When our tunnel robot squats to pass a low opening, its body may touch down and slide. Please design the runner that it slides on: two a robot, 100 a year.

Datum is the body's flat underside, y along the travel. The body offers two M5 nuts at y = ±90, on the runner's centre line, reached from below. Its upright end faces are at y = ±128.

- The underside must stay 35 to 50 mm off the floor.
- The runner must ride up on a 20 mm sill in both directions, and meet an obstacle before the body's end faces do, up to 25 mm above the underside.
- Load is 220 N each at rest; allow double for a hard touchdown.
- A 2 mm painted cheek, cut to your outline, will close the outer side with 2.9 mm tapping screws.
- Room: 40 mm wide with the cheek, 320 mm long.

Floors are wet concrete.

A curved runner with a horn at each end suits powder printing: 100 a year do not pay for a mould, and PA12 does not rust on a wet floor.

The sole is an arc of 416 mm radius, 44 mm deep in the middle and 16 mm at the ends. The ends thus stand 28 mm off the floor and climb the 20 mm sill. The runner is 300 long, so it leads the body's end faces by 22 mm, and the horns rise 30 mm in front of them.

The body is 32 mm wide, 34 with the cheek. It is a shell with 3 mm walls, open toward the cheek. Its flat top lies along the underside, so the load passes straight up through the closed side wall, with a 16 mm wide column at each M5 screw. The heads sit in 10.5 mm wells with 10 mm of nylon above them, well clear of the floor. Five bosses take the cheek's screws.

CAD program (OpenSCAD, mm):

```openscad
/* Skid. Origin on the body's underside, midway between the two M5 screws; x along the travel (the brief's y), y up, z outward to the cheek. */

$fn = 96;

CLEAR = 5.5;  // M5
PILOT = 2.3;  // for thread-forming screws in PA12
BODY_L = 256;
SKID_W = 34;
SKID_L = 300;
SKID_DEEP = 44;
SKID_HEEL = 16;
SKID_HORN = 30;
SKID_WALL = 3;
CHEEK_T = 2;
CHEEK_PITCH = 60;
CHEEK_IN = 12;
SKID_SCREW_Y = 90;
SKID_GRIP = 10;
EPS = 0.01;

// Holes that go down from a face.
module holes(spots, d, depth) {
    for (p = spots)
        translate([p[0], p[1], -depth])
            cylinder(d = d, h = depth + EPS);
}

function pair(pitch, x = 0, y = 0) = [[x - pitch / 2, y], [x + pitch / 2, y]];

SKID_R = (pow(SKID_L / 2, 2) + pow(SKID_DEEP - SKID_HEEL, 2)) / (2 * (SKID_DEEP - SKID_HEEL));
CHEEK_BOLTS = [for (k = [-2:2])
    [k * CHEEK_PITCH, SKID_R - SKID_DEEP + CHEEK_IN - sqrt(pow(SKID_R, 2) - pow(k * CHEEK_PITCH, 2))]];

// A rocker under the body with a horn up each end face.
module skid_outline() {
    end = SKID_L / 2;
    horn = BODY_L / 2 + 0.5;
    heel_r = 10;
    difference() {
        // the heels are rounded; the upper corners are trimmed off square
        offset(r = heel_r) offset(delta = -heel_r)
            intersection() {
                translate([0, SKID_R - SKID_DEEP])
                    circle(r = SKID_R, $fn = 720);
                translate([-end, -SKID_DEEP - 1])
                    square([SKID_L, SKID_DEEP + 1 + SKID_HORN + 2 * heel_r]);
            }
        translate([-end - 1, SKID_HORN])
            square([SKID_L + 2, 3 * heel_r]);
        translate([-horn, 0])
            square([2 * horn, SKID_HORN + 1]);
    }
}

// The hollow behind the cheek, around the screw columns and the cheek's bosses.
module pocket_outline() {
    difference() {
        offset(delta = -SKID_WALL) skid_outline();
        for (p = pair(2 * SKID_SCREW_Y))
            translate(p) square([16, 4 * SKID_DEEP], center = true);
        for (p = CHEEK_BOLTS)
            hull() {
                translate(p) circle(d = 9);
                translate([p[0], p[1] - CHEEK_IN]) circle(d = 9);
            }
    }
}

back = -SKID_W / 2;
front = SKID_W / 2 - CHEEK_T;

difference() {
    translate([0, 0, back])
        linear_extrude(height = front - back) skid_outline();
    translate([0, 0, back + SKID_WALL])
        linear_extrude(height = front - back - SKID_WALL + EPS) pocket_outline();
    translate([0, 0, front])
        holes(CHEEK_BOLTS, PILOT, 10);
    // up from the sole
    translate([0, -SKID_DEEP, 0]) rotate([90, 0, 0]) {
        holes(pair(2 * SKID_SCREW_Y), CLEAR, SKID_DEEP + EPS);
        holes(pair(2 * SKID_SCREW_Y), 10.5, SKID_DEEP - SKID_GRIP);
    }
}
```
